At a robot's elbow the cable harness winds round a fixed drum while the upper link turns about it. The harness needs a smooth housing that turns with the link. Measured from the elbow's axis and the link's floor:

- Floor: two M3 threads, 18 mm to either side. Sixteen screw heads, 3 mm high, on a circle of 62 mm. A boss 20 mm across and 3 mm high, 49.5 mm toward the wrist.
- Link walls: 51 mm to either side at the floor, 51.8 mm at the top. Lid: 43 mm up.
- Fixed shaft: 17.8 mm diameter, up through the floor. From 7 mm up it widens to a drum of 40 mm, and higher up to a head of 54 mm.
- Harness: 8.5 mm thick, braided, about 2¼ turns between drum and housing. It leaves toward the wrist, 36 mm left of the axis and about 12 mm up.
- Motion: ±170° at up to 350°/s, in a cleanroom machine.
- 400 a year.

The harness slides on whatever surrounds it at every move of the elbow. Left in the bare link, it would rub on screw heads and cast walls. I put it in a cup of acetal, which is slippery and can be turned smooth.

The cup is 100 mm outside, at least 1 mm from the link's walls, and 92 inside. Beside the 40 mm drum that leaves 26 mm for a harness of 8.5, so the coil can widen and tighten. The rim ends 1 mm under the lid, and no cable can climb over it.

A hub of 52 mm, inside the ring of screw heads, carries the cup. Its floor starts 4 mm up and clears heads and boss by 1 mm. The floor turns only 1 mm under the drum, so the two fixing screws are countersunk. A 20 mm hole clears the fixed shaft.

The harness leaves through a window 20 x 13 mm with rounded corners. It breaks through the wall at a slant. Left as cut, its edges would be as sharp as 57° inside and 26° outside, and the braid would chafe on them as the coil widens and tightens. They are rounded to 1 mm, inside and out. The window's sill stands 0.5 mm above the floor, so that the rounding runs all the way round; the harness passes about 1 mm over it. The inner corner at the floor has a radius of 4 mm.

The cup is turned from bar; window and screw holes are milled.

The model, in build123d:

```python
"""Elbow coil cup."""

import math
from build123d import *

DOWN = (0, 0, -1)
CUT = Mode.SUBTRACT
CLEAR = {2: 2.4, 2.5: 2.9, 3: 3.4, 4: 4.5, 5: 5.5, 6: 6.6, 8: 9, 10: 11}


def ring(diameter, count, start=0, at=(0, 0)):
    turns = [math.radians(start + 360 * k / count) for k in range(count)]
    return [(at[0] + diameter / 2 * math.cos(t), at[1] + diameter / 2 * math.sin(t)) for t in turns]


class ELBOW_QUILL:
    d, bore, length, circle = 18, 13, 77, 36


class ELBOW_CUP:
    d, hub, under, floor, h, wall, corner, outlet = 100, 52, 4, 6, 42, 4, 4, (-45, -25)


OUTLET_H, OUTLET_SILL, OUTLET_EDGE = 13, 0.5, 1


def outline(corners):
    """A polygon through (u, v) or (u, v, radius)."""
    with BuildSketch() as sketch:
        with BuildLine():
            Polyline(*[c[:2] for c in corners], close=True)
        make_face()
        for u, v, radius in (c for c in corners if len(c) == 3 and c[2]):
            fillet(sketch.vertices().sort_by_distance((u, v, 0))[0], radius)
    return sketch.sketch if sketch.face().normal_at().Z > 0 else Sketch([-sketch.face()])


def rect(us, vs, radius=0):
    return outline([(us[0], vs[0], radius), (us[1], vs[0], radius), (us[1], vs[1], radius), (us[0], vs[1], radius)])


def on(axis, level, points):
    """Points (u, v) on the plane square to an axis: (y, z) for x, (x, z) for y, (x, y) for z."""
    return [{"x": (level, u, v), "y": (u, level, v), "z": (u, v, level)}[axis] for u, v in points]


def prism(sketch, axis, start, end, mode=Mode.ADD, draft=0):
    """Extrudes a sketch along an axis; with draft it narrows toward the end."""
    plane = {"x": Plane.YZ.offset(start), "y": Plane.XZ.offset(-start), "z": Plane.XY.offset(start)}[axis]
    way = Vector(on(axis, end - start, [(0, 0)])[0]).normalized()
    profile = plane * sketch
    body = extrude(profile, abs(end - start), dir=way, mode=Mode.PRIVATE if draft else mode)
    if draft:
        walls = [face for face in body.faces() if abs(face.normal_at().dot(way)) < 0.5]
        add(body.solid().draft(walls, Plane(plane.origin, z_dir=way), draft), mode=mode)


def drill(points, way, diameter, depth):
    with Locations(*[Plane(point, z_dir=way) for point in points]):
        Cylinder(diameter / 2, depth, align=(Align.CENTER, Align.CENTER, Align.MIN), mode=CUT)


def countersink(points, way, size, depth):
    """For ISO 10642 heads."""
    drill(points, way, CLEAR[size], depth)
    with Locations(*[Plane(point, z_dir=way) for point in points]):
        Cone(1.12 * size, size / 2, 0.62 * size, align=(Align.CENTER, Align.CENTER, Align.MIN), mode=CUT)


def turned(profile):
    """Revolves (radius, z) about z."""
    revolve(Plane.XZ * outline(profile), Axis.Z)


def quill_holes(size, at=(0, 0)):
    return ring(size.circle, 2, 0, at)


def cup_wall(cup):
    """From the hub's foot, over the rim, to the floor."""
    rim = cup.d / 2
    return [(cup.hub / 2, 0), (cup.hub / 2, cup.under), (rim, cup.under, 0.5), (rim, cup.h), (rim - cup.wall, cup.h, 0.8), (rim - cup.wall, cup.floor, cup.corner)]


def elbow_outlet():
    """Its sill stands above the floor, so that the rounding of its edges runs all the way round."""
    sill = ELBOW_CUP.floor + OUTLET_SILL
    return rect(ELBOW_CUP.outlet, (sill, sill + OUTLET_H), 5.5)


inner = ELBOW_QUILL.d / 2 + 1
with BuildPart() as part:
    turned([(inner, ELBOW_CUP.floor), (inner, 0), *cup_wall(ELBOW_CUP)])
    prism(elbow_outlet(), "y", 0, ELBOW_CUP.d, CUT)
    fillet(part.edges(Select.NEW), OUTLET_EDGE)  # inside and out, for the harness's braid
    countersink(on("z", ELBOW_CUP.floor, quill_holes(ELBOW_QUILL)), DOWN, 3, ELBOW_CUP.floor)

result = part.part
```
